- Design the top cover of a palm-sized indoor quadcopter. It protects the battery and holds the camera down.
- Datum: floor level under the middle of the rotors; x to the tail, z up.
- It meets the lower shell at z = 9.4, on an outline from x = -21.9 to 21.4, 18 mm wide at most. The circuit board's top face is at the same height. Its four end struts, 1.9 mm wide, run out under the rim, their middles from (-17.45, ±6.6) to (-18.65, ±14.7) and from (18.75, ±6.6) to (19.15, ±14.7).
- Screws of 1.2 mm come up from below at (-11.55, ±5.7) and (17.0, ±4.8), to z = 13.3. Locating pegs, 1.2 mm across and 1.4 mm tall, stand at (17.7, 2.4) and (-19.05, ±4.8).
- Battery: 26 x 12 x 6 mm, 3.7 g, sloping 6° down to the tail from its lower front edge at (-11.3, 12.95). It must not slide, and may swell 0.5 mm.
- The camera's foam pad needs pressing at (-17.4, 13.4). The lens barrel is 6.6 mm across, centred at z = 9.15.
- Stay below z = 20 under the rotor discs: 15.4 mm radius about x, y = ±19.5.
- 0.9 W of heat inside; 1.5 m falls; 100,000 a year.

The cover must be light, let heat out and locate several things from inside, which suits injection-moulded ABS. Walls are 1.0 mm, but up to 1.8 mm along the middle of the roof, where a raised spine lies on them. The flanks are 1.4 mm because their panels are sunk 0.5 mm, which leaves 0.9 mm for the melt to fill.

Roof holes and vents open upward with the mould. The flank windows need two slides. Together they let the warm air out.

Four bosses with 1.0 mm pilot holes take the screws, which form their own thread, about 3 mm of it at full depth. The rear bosses are 3.0 mm across and joined to tail and flank, so they also stop the battery from behind; a rib hanging from the roof stops it in front with 0.3 mm of play. A second rib, 1.2 mm thick, presses on the camera's pad. The rim is cut to the upper part of a 7.0 mm circle round the lens. Fins on the rim reach out over the circuit board.

The rear corners are cored out from the rim. Solid, they would be about 5 x 5 mm round the screws at the rim beside 1.0 mm walls, and 5 x 7 mm on the side of the tail peg, whose socket joins in. So they would sink and hold up every shot while they cool. The cores leave about 1.0 mm round the pilot holes and the peg's socket and in the tail and flanks. They are 3 mm deep in the corners, 2 mm behind the screws and 1 mm behind the peg's socket. There is no room to go deeper, as the tail slopes in towards the holes and leaves the mould's steel only about 0.3 mm thick at the top. Up to 3 mm stays solid above the cores, so set the cooling time by it and look there for sink marks in the first shots.

The part in CadQuery (millimetres):

```python
"""Upper shell."""

import math
import cadquery as cq

BOARD_Z, BOARD_T = 8.4, 1.0
SEAM = BOARD_Z + BOARD_T            # the shells meet level with the board's upper face
DRAFT = 1.0
SCREWS = [(x, side * y) for x, y in ((-11.55, 5.7), (17.0, 4.8)) for side in (-1, 1)]
SCREW_PILOT = 1.0
TAIL_PEG = (17.7, 2.4)
PEG_HOLE = 1.3
PEG_H = 1.4
WALLS, FLANK_WALL = 1.0, 1.4        # thick enough for the melt to fill
LEAN = 0.03                         # the sides lean in from the seam, for draft
HULL = [(-23, 4.2, 3.8, 2.2), (-19, 7.1, 7.8, 2.3), (-14, 8.4, 10.0, 2.9), (-8, 8.9, 11.1, 3.2), (-3, 9.0, 11.3, 3.2),
        (2, 8.9, 11.3, 3.2), (8, 8.7, 11.1, 3.1), (14, 8.4, 10.1, 2.9), (22, 7.6, 7.2, 2.8)]
ENDS = [(-1, -21.93, 21.8), (2, -21.8, 20.55), (5, -21.25, 19.1), (8, -19.8, 17.9), (12, -16.4, 16.3)]
NOSE_R, TAIL_R, CORNER_R = 11.4, 30, 0.8
SPINE = [(-13, 3.3, 18.9, 0.35), (-8, 3.2, 20.6, 0.2), (-4, 3.2, 21.05, 0.1), (1, 3.2, 21.25, 0.08), (7, 3.3, 20.95, 0.1), (11, 3.5, 20.1, 0.25), (14, 3.6, 19.0, 0.3)]
ROOF_HOLES = [(-11.3, 3.7), (-4.0, 3.7), (3.2, 5.1)]                    # x, diameter
BROW_VENTS = [(-20.3, 1.85, -18.7, 1.95), (-16.7, 0.95, -13.8, 1.6)]    # x and half width, in front and behind
EYE = [(-20.2, 3.2, 0.5), (-17.3, 4.0, 5), (-15.4, 5.4, 1.0), (-15.7, 6.9, 0.7), (-17.8, 6.45, 5), (-20.3, 4.9, 0.5)]
TEMPLE_VENT = [(-16.3, 3.0, 0.5), (-12.4, 4.0, 0.6), (-11.9, 5.9, 0.7), (-14.9, 5.1, 2)]
SHOULDER_SLOT = [(-10.3, 4.4, 0.4), (-1.5, 5.3, 0.45), (-1.7, 6.35, 0.45), (-10.3, 5.8, 0.4)]
EYE_SILL, BROW_SILL, ROOF_SILL = 13.8, 16.2, 16.9      # how far down the openings from above reach
CHEEK_SLOT = [(-14.6, 11.1, 0.5), (-13.05, 11.3, 0.6), (-13.05, 16.6, 0.5), (-14.5, 15.9, 0.7)]       # x, z, radius
CELL_WINDOW = [(-10.0, 12.1, 0.6), (-4.0, 13.2, 0.5), (-3.6, 17.6, 0.4), (-9.9, 17.1, 0.5)]
OVAL_X, OVAL_Z, OVAL_HALF, OVAL_DROOP, OVAL_DEPTH, PANEL_DEPTH = 6.7, 16.5, (9.7, 2.95), 0.8, 0.3, 0.5
PANELS = [[(-0.7, 14.5, 0.2), (1.85, 14.15, 0.2), (1.85, 18.3, 0.2), (-0.7, 17.6, 0.5)],
          [(2.95, 13.9, 0.2), (7.4, 13.7, 0.2), (7.4, 18.6, 0.2), (2.95, 18.5, 0.2)],
          [(8.45, 13.65, 0.2), (14.4, 14.1, 0.2), (14.4, 17.0, 0.2), (11.5, 18.05, 8), (8.45, 18.5, 0.2)]]
FLANK_WINDOWS = [[(-0.3, 14.6, 0.15), (1.15, 14.4, 0.15), (1.15, 17.9, 0.15), (-0.3, 17.5, 0.15)],
                 [(3.45, 14.0, 0.15), (6.65, 13.9, 0.15), (6.65, 18.35, 0.4), (3.45, 18.3, 0.4)],
                 [(9.4, 13.85, 0.15), (12.1, 14.05, 0.15), (12.1, 17.55, 0.15), (9.4, 18.1, 0.15)]]
ARCH = [(-8.6, 8.4, 0), (-7.2, 10.9, 1.8), (-2.0, 11.45, 20), (6.3, 11.15, 2), (8.4, 8.4, 0)]
NOSE_TAB = [(-20.95, 1.75), (-20.85, 3.5), (-20.3, 3.15), (-20.35, 1.9)]
NOSE_TAB_Z, NOSE_TAB_SLOPE = 15.5, (1.15, -0.55)
GUSSETS = {-1: (-17.1, 1.3, 9.6, 3.3, 0.7), 1: (18.9, 1.4, 10.1, 3.6, 0)}
GUSSET_ROOT_Y = 7.0
BOSS_D = 3.0
PILOT_DEPTH = 5.8
FRONT_BOSS_D, WEB_LEAD = 2.8, 1.2   # the canopy's front bosses stand between cheek slot and window; a web, from so far ahead of its screw, joins each rear boss to the flank
# The rear corners are cored from the rim, 1.0 clear of the pilot holes and the peg's socket: x and y of a core, then y and height of its top, lower where the tail leaves its steel less room
CORNER_CORE = [(16.8, 9), (16.8, 6.35), (17.6, 6.35), (18.5, 5.4), (18.5, 4.0), (19.35, 3.0), (19.35, 0.5), (23, 0.5), (23, 9)]
CORE_TOP = [(0, 1.0), (3.0, 1.0), (4.0, 2.1), (5.4, 2.1), (6.2, 3.0), (10, 3.0)]
CORE_WALL = 1.05                    # left in tail and flank; a shade over the canopy's wall, so that the core's faces keep off the hollow's
RIB_T = 1.1
LENS_AT, LENS_TILT, LENS_OPENING_D = (-21.2, 0, 9.15), 6, 7.0
MOUNT_AT = 3.0
MOUNT_L = 2.4
MOUNT_W = 6.4
PRESS_RIB_T = 1.2                   # the rib across the canopy, between the brow vents, that presses on the camera's pad
CELL_SIZE = (26, 12, 6)
CELL_END_L = 4
CELL_AT = (-11.3, 0, 12.95)
CELL_TILT = 6
CELL_PLAY, CELL_STOP_W, CELL_STOP_H = 0.3, 8.4, 1.5     # a rib in the canopy stops the pouch in front, and the rear screw bosses behind
PAD_SIZE = (3, 6, 1.0)
PAD_SQUEEZE = 0.35


def between(rows, x):
    """The row at x, on curves that pass through the given rows and never overshoot them."""
    rates = [[(v - u) / (b[0] - a[0]) for u, v in zip(a, b)] for a, b in zip(rows, rows[1:])]
    slopes = [rates[0], *([2 * p * q / (p + q) if p * q > 0 else 0 for p, q in zip(a, b)] for a, b in zip(rates, rates[1:])), rates[-1]]
    k = min(max(sum(r[0] <= x for r in rows) - 1, 0), len(rows) - 2)
    h = rows[k + 1][0] - rows[k][0]
    t = (x - rows[k][0]) / h
    return [(1 + 2 * t) * (1 - t) ** 2 * a + t * (1 - t) ** 2 * h * p + t * t * (3 - 2 * t) * b + t * t * (t - 1) * h * q
            for a, b, p, q in zip(rows[k], rows[k + 1], slopes[k], slopes[k + 1])]


def steps(first, last, count):
    return [first + (last - first) * k / (count - 1) for k in range(count)]


def outline(corners, plane):
    """A closed wire through corners (u, v) or (u, v, radius) on a workplane."""
    points = [cq.Vector(*c[:2]) for c in corners]
    turns = []
    for k, (p, c) in enumerate(zip(points, corners)):
        a, b = (points[k - 1] - p).normalized(), (points[(k + 1) % len(points)] - p).normalized()
        radius, half = c[2] if len(c) > 2 else 0, math.acos(a.dot(b)) / 2
        turns.append((p + a * (radius / math.tan(half)), p + (a + b).normalized() * (radius / math.sin(half) - radius), p + b * (radius / math.tan(half)), radius))
    wire = plane.moveTo(turns[0][0].x, turns[0][0].y)
    for (start, middle, end, radius), after in zip(turns, turns[1:] + turns[:1]):
        if radius:
            wire = wire.threePointArc(middle, end)
        wire = wire.lineTo(after[0].x, after[0].y)
    return wire.close()


def prism(corners, plane, length):
    return outline(corners, plane).extrude(length).val()


def both_sides(shapes):
    return cq.Workplane().newObject([s for shape in shapes for s in (shape, shape.mirror("XZ"))])


def level(z):
    return cq.Workplane("XY", origin=(0, 0, z))


def hull_row(x, inset=0.0, flank=0.0):
    """Half width, height and fullness of the canopy at x, drawn in by inset, and by flank more behind the cell's window."""
    (w, h, n), before, after = [between(HULL, at)[1:] for at in (x, x - 0.5, x + 0.5)]
    extra = between([(-24, 0), (-7, 0), (-1, flank), (23, flank)], x)[1]
    return w - (inset + extra) * math.hypot(1, after[0] - before[0]), h - inset * math.hypot(1, after[1] - before[1]), n


def hull_point(w, h, n, angle):
    """y and height on a section, on the ray at that angle of its unit square."""
    reach = (abs(math.cos(angle)) ** n + abs(math.sin(angle)) ** n) ** (-1 / n)
    rise = h * reach * math.sin(angle)
    return (w - LEAN * rise) * reach * math.cos(angle), rise


def hull(inset=0.0, flank=0.0):
    """The long body of the shell; an inset one runs on past the seam."""
    past, sections = 0.3 * bool(inset), []
    for x in steps(HULL[0][0], HULL[-1][0], 19):
        w, h, n = hull_row(x, inset, flank)
        points = [(y, SEAM + rise - past) for y, rise in (hull_point(w, h + past, n, a) for a in steps(0, math.pi, 17))]
        pace = h * math.pi / 16
        ways = [(-LEAN * pace, pace), (-LEAN * pace, -pace)]
        section = cq.Workplane("YZ", origin=(x, 0, 0)).spline(points, tangents=ways, parameters=list(range(17)), scale=False).close()
        sections.append(section.val())
    return cq.Solid.makeLoft(sections)


def ends(inset=0.0, reach=10):
    """What lies between the nose's dome and the sloping tail."""
    sections = []
    for rise in steps(ENDS[0][0], ENDS[-1][0], 9):
        (_, nose, tail), after = between(ENDS, rise), between(ENDS, rise + 0.1)
        nose, tail = nose + inset * math.hypot(1.05, (after[1] - nose) * 10), tail - inset * math.hypot(1, (after[2] - tail) * 10)
        a, b = reach ** 2 / (2 * NOSE_R), reach ** 2 / (2 * TAIL_R)
        section = (
            level(SEAM + rise)
            .bezier([(nose + a, reach), (nose - a, 0), (nose + a, -reach)])
            .lineTo(tail - b, -reach)
            .bezier([(tail - b, -reach), (tail + b, 0), (tail - b, reach)])
            .close()
        )
        sections.append(section.val())
    return cq.Solid.makeLoft(sections)


def skin():
    """The shell as one plain solid, with its tail corners rounded."""
    return (
        cq.Workplane(obj=hull())
        .intersect(ends())
        .edges()
        .filter(lambda e: e.BoundingBox().zlen > 1 and e.BoundingBox().xmin > 10)
        .fillet(CORNER_R)
    )


def room():
    return cq.Workplane(obj=hull(WALLS, FLANK_WALL - WALLS)).intersect(ends(WALLS))


def spine():
    sections = []
    for x in steps(SPINE[0][0], SPINE[-1][0], 12):
        _, w, z, crown = between(SPINE, x)
        section = (
            cq.Workplane("YZ", origin=(x, 0, 0))
            .moveTo(-w, z)
            .threePointArc((0, z + crown), (w, z))
            .lineTo(w + 0.8, z - 1.4)
            .lineTo(-w - 0.8, z - 1.4)
            .close()
        )
        sections.append(section.val())
    return cq.Solid.makeLoft(sections)


def oval_recess():
    """The dish in the left flank: its floor sinks under the skin inside the oval and stands clear of it outside."""
    grid = []
    for x in steps(OVAL_X - OVAL_HALF[0] - 1, OVAL_X + OVAL_HALF[0] + 1, 27):
        row, along, (w, h, n) = [], (x - OVAL_X) / OVAL_HALF[0], hull_row(x)
        for angle in steps(0.26, 1.08, 25):
            (y, rise), (y2, rise2) = hull_point(w, h, n, angle), hull_point(w, h, n, angle + 0.01)
            across = (SEAM + rise - OVAL_Z + OVAL_DROOP * along ** 2) / OVAL_HALF[1]
            depth = OVAL_DEPTH * math.tanh(3.5 * (1 - abs(along) ** 2.4 - abs(across) ** 2.4))
            row.append(cq.Vector(x, -y, SEAM + rise) + cq.Vector(0, rise2 - rise, y2 - y).normalized() * depth)
        grid.append(row)
    return cq.Solid.extrudeLinear(cq.Face.makeSplineApprox(grid, tol=0.005), cq.Vector(0, -6, 0))


def side_prisms(shapes, start=4.6):
    return [prism(corners, cq.Workplane("XZ", origin=(0, -start, 0)), 6) for corners in shapes]


def roof_openings():
    """What is cut through the canopy from above."""
    holes = [level(ROOF_SILL).moveTo(x, 0).circle(d / 2).extrude(6).val() for x, d in ROOF_HOLES]
    vents = [prism([(x0, -w0, 0.3), (x1, -w1, 0.3), (x1, w1, 0.3), (x0, w0, 0.3)], level(EYE_SILL), 8) for x0, w0, x1, w1 in BROW_VENTS]
    sill = cq.Plane((BROW_VENTS[0][0], 0, BROW_SILL), (0, 1, 0), (1, 0, 1))
    vents[0] = vents[0].cut(cq.Workplane(sill).rect(20, 20).extrude(-10).val())
    pairs = both_sides([prism(EYE, level(EYE_SILL), 8), prism(TEMPLE_VENT, level(ROOF_SILL), 8), prism(SHOULDER_SLOT, level(ROOF_SILL + 0.6), 8)])
    return pairs.add(holes + vents)


def nose_tab():
    (x, y), (dx, dy) = NOSE_TAB[0], NOSE_TAB_SLOPE
    top = cq.Plane((x, y, NOSE_TAB_Z), (1, 0, dx), (-dx, -dy, 1))
    return prism(NOSE_TAB, level(SEAM + 3.4), 5).cut(cq.Workplane(top).rect(20, 20).extrude(10).val())


def gusset(end):
    """The fin that stands on an end strut."""
    x, thick, toe, height, sweep = GUSSETS[end]
    sizes = [(SEAM, thick, toe), (SEAM + 0.4, thick - 0.02, toe - 0.1), (SEAM + height, thick - 0.15, GUSSET_ROOT_Y + 0.2)]
    at = lambda off, y, r=0: (x + off + sweep * (toe - y), y, r)
    root = GUSSET_ROOT_Y - 1.5
    return cq.Solid.makeLoft([outline([at(-t / 2, root), at(t / 2, root), at(t / 2, y, 0.15), at(-t / 2, y, 0.15)], level(z)).val() for z, t, y in sizes], True)


def rim_openings():
    """What is cut out of the shell's rim: the lens opening and the side openings."""
    lens = cq.Workplane("YZ", origin=(-24, 0, LENS_AT[2])).circle(LENS_OPENING_D / 2).extrude(5)
    return lens.add(prism(ARCH, cq.Workplane("XZ", origin=(0, 12, 0)), 24))


def post(x, y, d, z, height, taper, way):
    """A round post that is joined to the wall along way, and widens by taper from z."""
    sections = []
    for rise in (0, height):
        r = d / 2 + rise * math.tan(math.radians(taper))
        section = (
            cq.Workplane(cq.Plane((x, y, z + rise), way, (0, 0, 1)))
            .moveTo(0, r)
            .threePointArc((-r, 0), (0, -r))
            .lineTo(6, -r)
            .lineTo(6, r)
            .close()
        )
        sections.append(section.val())
    return cq.Solid.makeLoft(sections, True)


def to_wall(x, y):
    return (0, math.copysign(1, y), 0) if x < 0 else (1, 0, 0)


def camera_point(along, up):
    """x and z of a point on the camera, along its axis from the lens face and above that axis."""
    c, s = math.cos(math.radians(LENS_TILT)), math.sin(math.radians(LENS_TILT))
    return LENS_AT[0] + along * c - up * s, LENS_AT[2] + along * s + up * c


def canopy_outside():
    """The canopy with all that is formed from outside, before it is hollowed."""
    core = hull(PANEL_DEPTH)
    panels = [panel.cut(core) for panel in side_prisms(PANELS)]
    return (
        skin()
        .union(spine())
        .cut(both_sides([oval_recess()]))
        .cut(both_sides(panels))
        .union(both_sides([nose_tab(), gusset(-1), gusset(1)]))
        .cut(both_sides(side_prisms([CHEEK_SLOT, CELL_WINDOW, *FLANK_WINDOWS])))
        .cut(roof_openings())
    )


def cell_point(along, up):
    """x and z of a point on the cell, along it from its taped end and above its underside."""
    c, s = math.cos(math.radians(CELL_TILT)), math.sin(math.radians(CELL_TILT))
    return CELL_AT[0] + along * c + up * s, CELL_AT[2] - along * s + up * c


def cross_rib(front, back, width):
    """A rib that hangs across the canopy from its roof; front and back are x and z of its lower edges."""
    top, slope = SEAM + 12, math.tan(math.radians(DRAFT))
    lean = (top - front[1]) * slope
    rib = prism([front, back, (back[0] + lean, top), (front[0] - lean, top)], cq.Workplane("XZ", origin=(0, width, 0)), 2 * width)
    sides = [(side * (width / 2 + (z - front[1]) * slope), z) for side, z in ((-1, SEAM), (1, SEAM), (1, top), (-1, top))]
    return rib.intersect(prism(sides, cq.Workplane("YZ", origin=(-30, 0, 0)), 60))


def canopy_inside():
    """The canopy's hollow, round its screw bosses, the peg's socket, the rib on the camera's pad and the cell's stop."""
    up, middle = MOUNT_W / 2 + PAD_SIZE[2] * (1 - PAD_SQUEEZE), MOUNT_AT + MOUNT_L / 2
    stop_x, stop_z = cell_point(CELL_END_L, CELL_SIZE[2] - CELL_STOP_H)
    (rear_x, rear_y), height, tail = SCREWS[-1], 11, HULL[-1][0]
    web_x, lean = rear_x - WEB_LEAD, height * math.tan(math.radians(DRAFT))
    web = prism([(web_x, SEAM), (tail, SEAM), (tail, SEAM + height), (web_x - lean, SEAM + height)], cq.Workplane("XZ", origin=(0, -rear_y, 0)), 6)
    hollow = room()
    for x, y in [*SCREWS, TAIL_PEG]:
        hollow = hollow.cut(post(x, y, FRONT_BOSS_D if x < 0 else BOSS_D, SEAM, height, DRAFT / 2, to_wall(x, y)))
    hollow = (
        hollow
        .cut(both_sides([web]))
        .cut(cross_rib(camera_point(middle - PRESS_RIB_T / 2, up), camera_point(middle + PRESS_RIB_T / 2, up), PAD_SIZE[1]))
        .cut(cross_rib((stop_x - CELL_PLAY - RIB_T, stop_z), (stop_x - CELL_PLAY, stop_z), CELL_STOP_W))
    )
    for places, d, depth in ((SCREWS, SCREW_PILOT, PILOT_DEPTH), ([TAIL_PEG], PEG_HOLE, 3 * PEG_H)):
        pilot = (
            cq.Workplane("XZ")
            .polyline([(0, 0), (d / 2 + 0.15, 0), (d / 2, 0.3), (d / 2, depth), (0, depth)])
            .close()
            .revolve(360, (0, 0, 0), (0, 1, 0))
        )
        for x, y in places:
            hollow = hollow.union(pilot.translate((x, y, SEAM)))
    return hollow


def corner_core():
    """What is cored out of a rear corner from the rim; its sides lean for draft."""
    height, top = 4, [(y, SEAM + rise) for y, rise in CORE_TOP]
    lean = height * math.tan(math.radians(DRAFT))
    base = cq.Face.makeFromWires(outline(CORNER_CORE, level(SEAM - 0.2)).val())
    return (
        cq.Workplane(obj=cq.Solid.extrudeLinear(base, cq.Vector(lean, lean, height)))
        .intersect(prism([(top[-1][0], SEAM - 1), (top[0][0], SEAM - 1), *top], cq.Workplane("YZ", origin=(15, 0, 0)), 10))
        .intersect(hull(CORE_WALL))
        .intersect(ends(CORE_WALL))
        .val()
    )


result = (
    canopy_outside()
    .cut(canopy_inside())
    .cut(both_sides([corner_core()]))
    .cut(rim_openings())
)
```
